Under the front end of a climbing robot's cover, water must be kept out of the electronics bay along the floor's edge. The floor's front corners have a radius of 70 mm, centred 70 mm behind the front edge and 91 mm off the centre line; four screws stand 8 mm behind that edge, 18 and 54 mm off centre, and two more at each corner on a radius of 62 mm, at 31° and 57° from straight ahead, all inside bosses of 5.4 mm diameter that reach the floor. Cross walls of the cover, 44 mm behind the front edge, run outward from 125 mm off centre and must be sealed underneath as well. Wherever the seal lies, the cover leaves it 1 mm of height. 60 a year.

The screws sit in the middle of the sealing line, so the seal has to pass them on both sides. I make it a band 11 mm wide, centred on the screw line, with 5.5 mm holes that fit round the bosses. 2.75 mm of foam is left on each side of every hole.

The band follows the front edge and both corners, and ends at the cross walls. There a leg 5 mm wide turns inward under each wall, to 125 mm off the centre, so front edge and walls are closed by one piece without a joint.

Foam sheet of 1.5 mm is squeezed to 1 mm, a third of its height, which takes up the unevenness of cover and floor. Laser cutting gives the outline and the eight holes in one pass, with no die to pay for. The band is bonded to the floor.

The model, in CadQuery:

```python
"""Front seal. The floor's front edge lies at x = -221, its centre line at y = 0 and its upper face at z = 0."""

from math import cos, radians, sin
import cadquery as cq

SIDES = (-1, 1)  # left, right; -x is the front
FOAM_T = 1.5
TAPE_W = 4
SKIRT_X, CORE_X, CORE_Y = 17, 168, 91
STRIP_R = 62
STRIP_END_Y = (18, 54)
INSERT_MID = 44
INSERT_SCREW = 13
BAY_X = 177
RETURN_Y = 125
FLOOR_SEAL_R = (56.5, 67.5)
SEAL_BOSS = 5.4
WIDTH = 558


def polar(r, angle):
    return r * cos(radians(angle)), r * sin(radians(angle))


def round_corner(sx, sy, r, angle):
    x, y = polar(r, angle)
    return SKIRT_X + sx * (CORE_X + x), sy * (CORE_Y + y)


CORNER_SCREWS = [round_corner(-1, sy, STRIP_R, INSERT_MID + s * INSERT_SCREW) for sy in SIDES for s in SIDES]
END_SCREWS = [(SKIRT_X - (CORE_X + STRIP_R), sy * y) for sy in SIDES for y in STRIP_END_Y]


def grown(r):
    """The rectangle through the centres of the floor's corners, grown by r."""
    return (
        cq.Workplane("XY")
        .center(SKIRT_X, 0)
        .rect(2 * (CORE_X + r), 2 * (CORE_Y + r))
        .extrude(FOAM_T)
        .edges("|Z")
        .fillet(r)
    )


def floor_seal(sx):
    """The band under one end of the cover, with a leg under each cross wall. The screws' bosses stand in its holes."""
    inner, outer = FLOOR_SEAL_R
    legs = (
        cq.Workplane("XY")
        .pushPoints([(sx * BAY_X, s * (RETURN_Y + WIDTH / 2)) for s in SIDES])
        .rect(2 * (TAPE_W + 1), WIDTH)
        .extrude(FOAM_T)
    )
    room = grown(inner).cut(legs)
    end = cq.Workplane("XY").center(sx * (BAY_X + WIDTH / 2), 0).rect(WIDTH, WIDTH).extrude(FOAM_T)
    bosses = (
        cq.Workplane("XY")
        .pushPoints(CORNER_SCREWS + END_SCREWS)
        .circle(SEAL_BOSS / 2 + 0.05)
        .extrude(FOAM_T)
    )
    return grown(outer).cut(room).intersect(end).cut(bosses)


result = floor_seal(-1)
```
